This part fixes a lockable outdoor door latch in its door and carries the turning handle. Datum: door's outer face, z outwards; mm.

- Door: 0.8–5 thick; hole Ø22.5 with four flats on a 20.2 square. An M22 × 1.5 nut, recessed 1.5 on the door's side, clamps from behind. A 23 × 2 O-ring seals the hole.
- Handle stem: Ø14.85; 1.5 O-ring on a Ø12.6 root at z 2.2.
- Handle neck: Ø21.6, end at z 6.2, on a wave washer 21.6 × 17.8 × 1.4 high. The stem's Ø17.4 step, at z 5.0, must land after 0.2 travel.
- Cam: bears at z −17. Its lug, Ø5 × 2.4 on radius 9.4, needs stops at −Y and 90° clockwise from there, seen from outside.
- Bolt: 6 × 6, z −1.3 to −7.3, reaches radius 9.1 towards +Y and brings 10 N·m.
- Door pull: 200 N, 45 off axis.
- 100,000 a year.

The housing must key into the door, guide the stem and stop both cam and bolt. One zinc die casting can hold all these shapes; bore, seat and thread diameter are turned, and it is chromed. A spigot cast on the seat gives the lathe its first hold and is then turned away.

The flange is Ø32, with a groove 1.55 deep that squeezes the 2 mm ring by 22.5%. The barrel has flats 20 across. Its thread starts 2 mm below the flange, which leaves full corners to grip thin sheet.

The Ø15 bore squeezes the stem's ring to 1.2 mm. The seat lies at z 4.8, so the step lands after 0.2 mm and spares the wave washer.

The bolt's window, 6.6 × 6.8, goes through one flat, where there is no thread to break. The lug runs in a sector 2.8 deep, open to the rear so that the die can form it, with round ends that fit the lug.

The model, in FreeCAD:

```python
"""Housing."""

import math

import FreeCAD as App
import Part
from FreeCAD import Vector

DRAFT, CORE_DRAFT = 1, 0.6  # on short or machined cast walls; on those that guide as cast
PLAY = 0.2  # between cast faces that slide, both sides together
STOCK = 0.3  # a side, on cast faces that are turned
FLANGE_D, FLANGE_TOP_D, FLANGE_H, FLANGE_RIM = 32, 24, 6.5, 2
GLAND_D, GLAND_W, GLAND_DEPTH = 23.6, 3, 1.55  # under the flange, for the ring that seals the panel hole
THREAD_D = 22
BARREL_D = THREAD_D - 0.1
BARREL_L, BARREL_FLATS = 17, 20  # the flats key it in the door
NOSE_D, NOSE_L = 19.5, 4.5  # plain end of the barrel
HOUSING_BORE = 15
SEAT_D, SEAT_DEPTH = 22.4, 1.7  # takes the wave washer and the end of the neck
LEAD_W, LEAD_L = 0.3, 0.8  # leads the stem's O-ring into the bore
SPIGOT_D, SPIGOT_H = 19, 5.5  # cast on the seat for the lathe to hold, and then turned away
NECK_SINK = 0.3
BOLT_W = 6
BOLT_H = 6
CATCH_W, CATCH_H = BOLT_W + 3 * PLAY, BOLT_H + 4 * PLAY  # its window in the barrel takes it 2 degrees either side of the stop
BOLT_AT = 7.5  # its top below the neck
STOP_D, STOP_H, STOP_AT = 5, 2.4, 9.4  # the half-sheared stop lug is round
HEEL_L = STOP_H + 2 * PLAY  # room for the lug, beside the stem's heel and in the barrel's end


def tan(degrees):
    return math.tan(math.radians(degrees))


def turned(*outline):
    """Revolves an outline of (radius, z) about the z axis."""
    points = [Vector(r, 0, z) for r, z in outline]
    face = Part.Face(Part.makePolygon(points + points[:1]))
    return face.revolve(Vector(0, 0, 0), Vector(0, 0, 1), 360)


def catch_window():
    """Takes the bolt's tip. It goes through one flat of the barrel, between the threads and behind the seals."""
    corner = 0.3
    x, z = CATCH_W / 2 - corner, CATCH_H / 2 - corner
    middle = FLANGE_H - NECK_SINK - BOLT_AT - BOLT_H / 2

    def section(y, radius):
        arcs = []
        for cx, cz, angle in ((x, z, 45), (-x, z, 135), (-x, -z, 225), (x, -z, 315)):
            points = []
            for a in (angle - 45, angle, angle + 45):
                a = math.radians(a)
                points.append(Vector(cx + radius * math.cos(a), y, middle + cz + radius * math.sin(a)))
            arcs.append(Part.Arc(*points))
        edges = []
        for i in range(4):
            edges.append(Part.LineSegment(arcs[i - 1].EndPoint, arcs[i].StartPoint).toShape())
            edges.append(arcs[i].toShape())
        return Part.Wire(edges)

    start = HOUSING_BORE / 2 - 1.5
    return Part.makeLoft(
        [section(start, corner), section(start + FLANGE_D, corner + FLANGE_D * tan(CORE_DRAFT))], True, True
    )


def lug_gap():
    """The cam's lug runs a quarter turn in this gap, and beds in its round ends."""
    diagonal = math.sqrt(0.5)

    def section(z, radius):
        near, far = STOP_AT - radius, STOP_AT + radius
        arcs = [
            Part.Arc(Vector(-far, 0, z), Vector(-far * diagonal, -far * diagonal, z), Vector(0, -far, z)),
            Part.Arc(Vector(0, -far, z), Vector(radius, -STOP_AT, z), Vector(0, -near, z)),
            Part.Arc(Vector(0, -near, z), Vector(-near * diagonal, -near * diagonal, z), Vector(-near, 0, z)),
            Part.Arc(Vector(-near, 0, z), Vector(-STOP_AT, radius, z), Vector(-far, 0, z)),
        ]
        return Part.Wire([arc.toShape() for arc in arcs])

    return Part.makeLoft(
        [section(-BARREL_L, STOP_D / 2), section(HEEL_L - BARREL_L, STOP_D / 2 - HEEL_L * tan(CORE_DRAFT))], True, True
    )


def housing_casting():
    bore_r, barrel_r, nose_r, lean = HOUSING_BORE / 2 - STOCK, BARREL_D / 2 + STOCK, NOSE_D / 2, tan(DRAFT)
    top, seat, seat_r, nose = FLANGE_H + SPIGOT_H, FLANGE_H - SEAT_DEPTH + STOCK, SEAT_D / 2 - STOCK, NOSE_L - BARREL_L
    inner, outer = GLAND_D / 2, GLAND_D / 2 + GLAND_W

    # one pair of flats, and the same pair a quarter turn on
    wide, narrow, side = BARREL_FLATS / 2, BARREL_FLATS / 2 - BARREL_L * tan(CORE_DRAFT), -FLANGE_D / 2
    flats = Part.Face(Part.makePolygon([
        Vector(-wide, side, 0), Vector(wide, side, 0),
        Vector(narrow, side, -BARREL_L), Vector(-narrow, side, -BARREL_L), Vector(-wide, side, 0),
    ])).extrude(Vector(0, FLANGE_D, 0))
    barrel = turned(
        (0, 0), (barrel_r - nose * lean, 0), (barrel_r, nose + 1 + STOCK), (nose_r, nose),
        (nose_r - NOSE_L * lean, -BARREL_L), (0, -BARREL_L),
    ).common(flats).common(flats.rotated(Vector(0, 0, 0), Vector(0, 0, 1), 90))

    flange = turned((0, 0), (FLANGE_D / 2, 0), (FLANGE_D / 2 - FLANGE_RIM * lean, FLANGE_RIM),
                    (FLANGE_TOP_D / 2, FLANGE_H), (0, FLANGE_H))
    rims = [e for e in flange.Edges if isinstance(e.Curve, Part.Circle) and e.Curve.Center.z > FLANGE_RIM / 2]
    flange = flange.makeFillet(0.6, rims)

    gland = turned((inner, 0), (inner + 0.1, GLAND_DEPTH), (outer - 0.1, GLAND_DEPTH), (outer, 0))
    bore = turned((0, FLANGE_H), (seat_r + 0.05, FLANGE_H), (seat_r, seat), (bore_r, seat),
                  (bore_r - BARREL_L * lean, 0), (bore_r, -BARREL_L), (0, -BARREL_L))
    spigot = turned((bore_r, seat), (SPIGOT_D / 2, seat), (SPIGOT_D / 2 - (top - seat) * lean, top), (bore_r + STOCK, top))
    return flange.cut(gland).fuse(barrel).cut(bore).fuse(spigot).cut(catch_window()).cut(lug_gap())


r, top, seat = HOUSING_BORE / 2, FLANGE_H + SPIGOT_H, FLANGE_H - SEAT_DEPTH
housing = (
    housing_casting()
    .cut(turned((0, top), (SEAT_D / 2, top), (SEAT_D / 2, seat), (r + LEAD_W, seat), (r, seat - LEAD_L),
                (r, -BARREL_L), (0, -BARREL_L)))
    .cut(turned((BARREL_D / 2, 0), (BARREL_D / 2, -BARREL_L), (FLANGE_D, -BARREL_L), (FLANGE_D, 0)))
    .removeSplitter()
)

result = housing
Part.show(result)
```
